Design the finger guard for a fan on the outside of a tape drive's rear plate. It also has to cover the fan's lead.

All positions are in mm from the fan's axis, seen from behind. The fan is 40 x 40 and 28 deep, with a 37.4 bore and a 23 hub. Its corner holes are 3.2 across and 32 apart. M3 screws that hold the fan to the plate pass through the upper left and lower right holes and clamp the guard too; the other two holes are free.

The 1.6 thick lead leaves the fan's left side 3 below the axis, near the outlet. It enters the plate 21.5 left and 7.5 down.

Fingers must not reach the blades. Warm indoor air blows through. We build 20,000 a year.

A flat guard would stop fingers but leave the lead open at the side. I stamp this one from 1 mm DC01 steel, 4 mm wider than the fan on the left, and fold a wall back toward the plate. The wall is 28.5 mm high and 26.5 mm long, so it ends 1.5 mm short of the plate. Its inner face is 23 mm from the axis, which leaves 0.7 mm beside the lead.

The openings are two rings, 5 and 5.5 mm wide, crossed by four 2 mm spokes. Both are too narrow for a finger. The outer ring lies over the blades and opens about 446 mm² of their 683 mm², so its effect on the flow needs a test.

Two corners have 3.4 mm clearance holes for the fan's own screws. The other two are countersunk for screws into the free holes. Tumbling takes off the burrs before zinc plating.

CAD program (CadQuery, mm):

```python
"""Fan guard."""

import cadquery as cq

FAN_S = 40
FAN_PITCH = 32
GUARD_T = 1
GUARD_SINK, GUARD_RINGS, GUARD_SPOKE = (5.6, 4.4), (18, 13, 11, 5.5), 2
GUARD_WIDER, GUARD_WALL = 4, (28.5, 26.5)  # on the left it folds back to the plate, over the fan's lead: height, and length

t, half, (height, length) = GUARD_T, FAN_S / 2, GUARD_WALL
wall, root = t / 2 - half - GUARD_WIDER, 2 * t - half - GUARD_WIDER

windows = cq.Sketch()
for r, mode in zip(GUARD_RINGS, "asas"):
    windows.circle(r, mode=mode)
windows.rect(FAN_S, GUARD_SPOKE, mode="s").rect(GUARD_SPOKE, FAN_S, mode="s")
windows.vertices().fillet(0.6)

plate = (
    cq.Workplane("XY")
    .polyline([
        (root, -half), (half, -half), (half, half),
        (-half, half), (-half, height / 2), (root, height / 2),
    ])
    .close()
    .extrude(t)
    .edges("|Z and (>X or >Y)").fillet(3)
    .edges("|Z and <X and <Y").fillet(5)
    .cut(cq.Workplane("XY").placeSketch(windows).extrude(t))
)

# A bent strip of thickness t; the inside radius is t
fold = (
    cq.Workplane("XZ")
    .moveTo(-half, t)
    .lineTo(root, t)
    .tangentArcPoint((wall - t / 2, -t), relative=False)
    .lineTo(wall - t / 2, -length)
    .lineTo(wall + t / 2, -length)
    .lineTo(wall + t / 2, -t)
    .tangentArcPoint((root, 0), relative=False)
    .lineTo(-half, 0)
    .close()
    .extrude(height / 2, both=True)
)

guard = (
    plate.union(fold)
    .copyWorkplane(cq.Workplane("XY", origin=(0, 0, t)))
    .pushPoints([(s * FAN_PITCH / 2, -s * FAN_PITCH / 2) for s in (-1, 1)])
    .hole(3.4)
    .copyWorkplane(cq.Workplane("XY", origin=(0, 0, t)))
    .pushPoints([(s * FAN_PITCH / 2, s * FAN_PITCH / 2) for s in (-1, 1)])
    .cskHole(GUARD_SINK[1], GUARD_SINK[0], 90)
)

result = guard
```
